A pool cleaner's debris canister is held down at the back by two sprung pawls, and this is the pawl. It must let the canister snap in, and let go when someone pulls firmly.

Take the pivot as datum, x rearward and y up, in mm. The pivot is a fixed 3 mm steel pin between cheeks 16.5 apart. A wall stands behind, its face at x 3.5, from y −10 to 19. A coil spring, 7 across and 9 long when fitted, sits against that wall at x 4.2, y 13, and pushes forward with 11 N. The canister's polypropylene post moves straight up and down. It is 12 wide and fills x −10.4 to −8.0, with its top at y 14 when seated. The pawl may swing back 12 degrees.

It works wet, in chlorinated water, without grease. Quantity: 40,000 a year.

Acetal slides on a steel pin and on a plastic post without grease, so the pawl is a single acetal moulding, 16 mm wide to fill the cheeks.

Its nose reaches x −10, about 2 mm over the post. The underside of the nose slopes, so an upward pull cams the pawl back. With 11 N of spring at 13 mm, each pawl starts to give way at about 5 N of lift before friction. The top of the nose slopes too, and the canister pushes it aside on the way down.

The tail ends at x 3.45, against the wall, which stops the spring from swinging the nose too far forward. A pocket 7.8 mm across keeps the spring in place.

The tool parts in the middle of the width. The 3.15 mm pin hole therefore widens slightly toward both ends, and a slide cores the spring pocket.

The part in CadQuery (millimetres):

```python
"""Rear latch. A sprung pawl about z; x points to the rear, y up. Its ramps give way to a firm push or pull on the canister."""

import math
import cadquery as cq

SPRING_D = 7
SHORT_SPRING = 9
SPRING_SEAT = 4.2
CATCH_Z = 160
CATCH_SPRING_Z = 173
POST_TOP = 174


def outline(corners, z, grow=0.0):
    """A wire at height z through counterclockwise corners (x, y) or (x, y, radius), grown outward; the rounded corners are convex."""
    spots = [cq.Vector(c[0], c[1]) for c in corners]
    runs = []
    for k, corner in enumerate(corners):
        come = (spots[k] - spots[k - 1]).normalized()
        go = (spots[(k + 1) % len(spots)] - spots[k]).normalized()
        tip = spots[k] + (come + go).cross(cq.Vector(0, 0, 1)) * (grow / (1 + come.dot(go)))
        if len(corner) > 2:
            turn = math.atan2(come.cross(go).z, come.dot(go))
            radius = corner[2] + grow
            back = radius * math.tan(turn / 2)
            middle = tip + (go - come).normalized() * (radius / math.cos(turn / 2) - radius)
            runs.append([tip - come * back, middle, tip + go * back])
        else:
            runs.append([tip])
    runs = [[(p.x, p.y) for p in run] for run in runs]
    path = cq.Workplane("XY", origin=(0, 0, z)).moveTo(*runs[0][0])
    for k, run in enumerate(runs):
        if k:
            path = path.lineTo(*run[0])
        if len(run) == 3:
            path = path.threePointArc(run[1], run[2])
    return path.close().val()


def peg(start, direction, length, diameter, draft):
    """A round peg from start that narrows by the draft."""
    end_radius = diameter / 2 - length * math.tan(math.radians(draft))
    return cq.Workplane(obj=cq.Solid.makeCone(diameter / 2, end_radius, length, cq.Vector(*start), cq.Vector(*direction)))


tip, seat = POST_TOP - CATCH_Z, CATCH_SPRING_Z - CATCH_Z
shape = [(-3.3, -3, 2), (-1, -3.3), (0.4, -8), (3.45, -8), (2.8, 2.4, 2), (-3.4, 7), (-3.4, 19), (-1, 24, 1), (-5, 26, 2), (-10, tip + 3.2, 0.6), (-7.6, tip - 0.2), (-7.4, 7)]

# One half, its sides and bores drafted from the middle plane
sections = [outline(shape, 0), outline(shape, 8, -8 * math.tan(math.radians(0.6)))]
latch = cq.Workplane(obj=cq.Solid.makeLoft(sections, True))
for x, y, d in ((0, 0, 3.15), (-5.7, 19.2, 3), (-3.2, 4, 2.4)):
    latch = latch.cut(peg((x, y, 0), (0, 0, 1), 9, d, -0.6))
latch = latch.mirror("XY", union=True)

# Spring seat
start = SPRING_SEAT - SHORT_SPRING
latch = latch.cut(peg((start, seat, 0), (1, 0, 0), 3 - start, SPRING_D + 0.8, -2))

result = latch
```
